- Carries a roll of labels, cantilevered from a printer's chassis, and the pivot of a web-tension lever behind it. Distances run from the chassis's front face.
- Chassis: 10 mm plate with a 20 mm hole.
- In front: a reel hub on two ball bearings, 17 mm bore and 7 mm wide. They lie at 5 to 12 mm and at 208 to 215 mm; the inner ring's shoulder is 21 mm across. The hub reaches back to 1 mm from the chassis, with a 30 mm bore behind the inner bearing.
- Behind: a lever 10 mm thick, from 24 to 34 mm, on a 12 mm plain bearing. The bearing's flange reaches forward to 23 mm.
- Roll and hub weigh up to 15 kg, centred at 95 mm. The lever adds about 20 N.
- Hub and lever must turn freely, and neither may slide off.
- 150 a year.

The roll hangs on one end only, so bending comes first. At the inner end of the 17 mm journal, 147 N x 90 mm on 482 mm³ gives 27 MPa. At the outer bearing the axle sags about 0.2 mm. Stainless 303 is ample for this, turns easily and needs only passivating.

A collar 26 mm across bears on the chassis's front. Behind it a 19.97 mm seat fills the hole, and an M20 x 1 thread takes a shaft nut that clamps the plate. The thread starts 0.5 mm inside the plate, after a relief, so that the nut can pull tight. A 21 mm step meets the inner bearing's ring and nothing else.

The lever's pivot is a 12 mm journal from 23 to 34.2 mm. Both ends have an M6 thread for a screw and washer. Each end stands 0.2 mm beyond its neighbour, so the washers keep hub and lever on without pinching them.

The rear end is turned first, then the long journal on a centre.

The part in CadQuery (millimetres):

```python
"""Reel axle. A nut behind the chassis draws its collar against the front."""

import cadquery as cq

PITCH = {3: 0.5, 4: 0.7, 5: 0.8, 6: 1, 8: 1.25, 10: 1.5, 12: 1.75, 22: 1.5}

CHASSIS_T = 10
DANCER_Y = 24
DANCER_T = 10
HUB_L = 214
HUB_BEARING = -12

AXLE_THREAD = (CHASSIS_T - 0.5, DANCER_Y - 1)

start = -HUB_L - 1.2
end = DANCER_Y + DANCER_T + 0.2
lead = 0.5

# The half section of the shaft as (radius, z), with a lead-in at both ends
profile = [
    (0, start),
    (17 / 2 - lead, start),
    (17 / 2, start + lead),
    (17 / 2, HUB_BEARING + 7),
    (21 / 2, HUB_BEARING + 7),
    (21 / 2, -4),
    (26 / 2, -4),
    (26 / 2, 0),
    (19.97 / 2, 0),
    (19.97 / 2, AXLE_THREAD[0] - 2),
    (18.4 / 2, AXLE_THREAD[0] - 2),
    (18.4 / 2, AXLE_THREAD[0]),
    (20 / 2, AXLE_THREAD[0]),
    (20 / 2, AXLE_THREAD[1] - 0.7),
    (18.6 / 2, AXLE_THREAD[1]),
    (12 / 2, AXLE_THREAD[1]),
    (12 / 2, end - lead),
    (12 / 2 - lead, end),
    (0, end),
]

# A blind tapped hole in each end has its tapping drill three pitches deeper
d, depth = 6, 12
drill, drill_depth = d - PITCH[d], depth + 3 * PITCH[d]

result = (
    cq.Workplane("XZ")
    .polyline(profile)
    .close()
    .revolve(360, (0, 0, 0), (0, 1, 0))
    .faces(">Z")
    .workplane(origin=(0, 0, end))
    .cboreHole(drill, d, depth, drill_depth)
    .faces("<Z")
    .workplane(origin=(0, 0, start))
    .cboreHole(drill, d, depth, drill_depth)
)
```
